- Fixed contact on the load side of a 32 A switch pole; it also carries a fuse clip. 12,000 a year.
- Datum: shaft axis, seen from the front, and the bridge's middle plane.
- Bridge: two sprung leaves 1.2 mm apart, tips 18 to 28 mm out, hub radius 13.5 mm. It comes down and stops level, pointing right.
- The opposite contact reaches 4 mm past the level line at its inner edge and 9 mm at 28 mm out. The bridge should not climb both at once.
- Open gap: at least 5.5 mm.
- Arc plates start 24 mm out, 32 degrees above level.
- Housing slots: 12.3 mm wide, centred 26 mm right, 10 to 12.5 mm down; 12.3 mm high, centred 30 mm down, through a wall 37.5 to 40 mm right.
- Clip: base 12 mm high, 10.7 mm wide, on a face 45 mm right, centred 30 mm down, 9 mm behind, held by a 4 mm rivet through its centre.

Switch contact and fuse seat are one piece, which saves a joint that could heat. It is stamped from 2 mm ETP copper, folded once and silver plated. At 2 mm it spreads leaves that stand 1.2 mm apart, and this makes the contact pressure.

- **Knife:** 12 mm wide to suit the slots. Its inner edge at 20 mm leaves 6.5 mm to the hub when open.
- **Top edge:** it stands 3 mm above the level line, 1 mm less than on the opposite contact, so the bridge climbs one after the other.
- **Horn:** the edge rises to 8 mm at 28 mm out. The leaves part there last, so the arc starts beside its plates.
- **Clip tab:** the lower end runs out through the wall and folds back. Its flat face begins 0.7 mm before the clip's base, clear of the bend.

At the 4.1 mm rivet hole 7.9 × 2 = 15.8 mm² remains, or 2 A/mm².

The part in build123d (millimetres):

```python
"""Load contact. From the shaft axis x runs right and y up; z runs forward from the knife's rear face, 1 mm behind the bridge's middle plane."""

from build123d import *

CUT = Mode.SUBTRACT
SIDES = (-1, 1)
RIVET_HOLE = 4.1
COPPER = 2
HALF = 40
WALL = 2.5
KNIFE_R, KNIFE_W = 20, 12
LOAD_LAP = 3
HORN = 5
LEAF_R = 28
FUSE_ROOM = 52.5
CLIP_SPAN = 37.5
SEAT = 45
FUSE_BACK = 9
FUSE_MID = WALL - HALF + FUSE_ROOM / 2
CLIPS = [FUSE_MID + s * CLIP_SPAN / 2 for s in SIDES]


def raised(sketch, z0, z1, draft=0, mode=Mode.ADD, on=Plane.XY, blend=0):
    """Extrudes a sketch from z0 to z1, narrowing by the draft, its far edges rounded by the blend."""
    solid = Solid.extrude_taper(sketch.face(), (0, 0, abs(z1 - z0)), draft) if draft else Solid.extrude(sketch.face(), (0, 0, abs(z1 - z0)))
    if blend:
        solid = solid.fillet(blend, solid.edges().group_by(Axis.Z)[-1])
    add(on.offset(z0) * (solid if z1 > z0 else solid.mirror(Plane.XY)), mode=mode)


def pad(points, z0, z1, r=0, **how):
    """A boss or pocket with this outline and corner radius."""
    with BuildSketch() as s:
        Polygon(*points)
        if r:
            fillet(s.vertices(), r)
    raised(s.sketch, z0, z1, **how)


def pegs(places, d, z0, z1, **how):
    """Round bosses or holes."""
    for place in places:
        with BuildSketch() as s, Locations(place):
            Circle(d / 2)
        raised(s.sketch, z0, z1, **how)


def folded(points, t, z0, z1, on, radii=None):
    """Sheet to the left of these points; the inside radii are one thickness unless given."""
    line = [Vector(point) for point in points]
    normals = [Vector(0, 0, 1).cross(b - a).normalized() for a, b in zip(line, line[1:])]
    turns = list(zip(normals[:1] + normals, normals + normals[-1:]))
    other = [point + (a + b) * t / (1 + a.dot(b)) for point, (a, b) in zip(line, turns)]
    with BuildSketch() as s:
        Polygon(*line, *reversed(other))
        for k, r in enumerate(radii or [t] * (len(line) - 2), 1):
            left = turns[k][0].cross(turns[k][1]).Z > 0
            for corner, outside in ((line[k], left), (other[k], not left)):
                fillet(s.vertices().sort_by_distance(corner)[0], r + t * outside)
    raised(s.sketch, z0, z1, on=on)


foot = CLIPS[0] - KNIFE_W / 2
with BuildPart() as p:
    pad([(KNIFE_R, foot), (KNIFE_R + KNIFE_W, foot), (KNIFE_R + KNIFE_W, LOAD_LAP + HORN), (LEAF_R, LOAD_LAP + HORN), (KNIFE_R, LOAD_LAP)], 0, COPPER, r=1)
    folded([(SEAT, -FUSE_BACK - 5.5), (SEAT, COPPER), (KNIFE_R + 2, COPPER)], COPPER, -CLIPS[0] - KNIFE_W / 2, KNIFE_W / 2 - CLIPS[0], Plane.XZ)
    pegs([(CLIPS[0], COPPER / 2 - FUSE_BACK)], RIVET_HOLE, SEAT - COPPER, SEAT, mode=CUT, on=Plane.YZ)

result = p.part
```
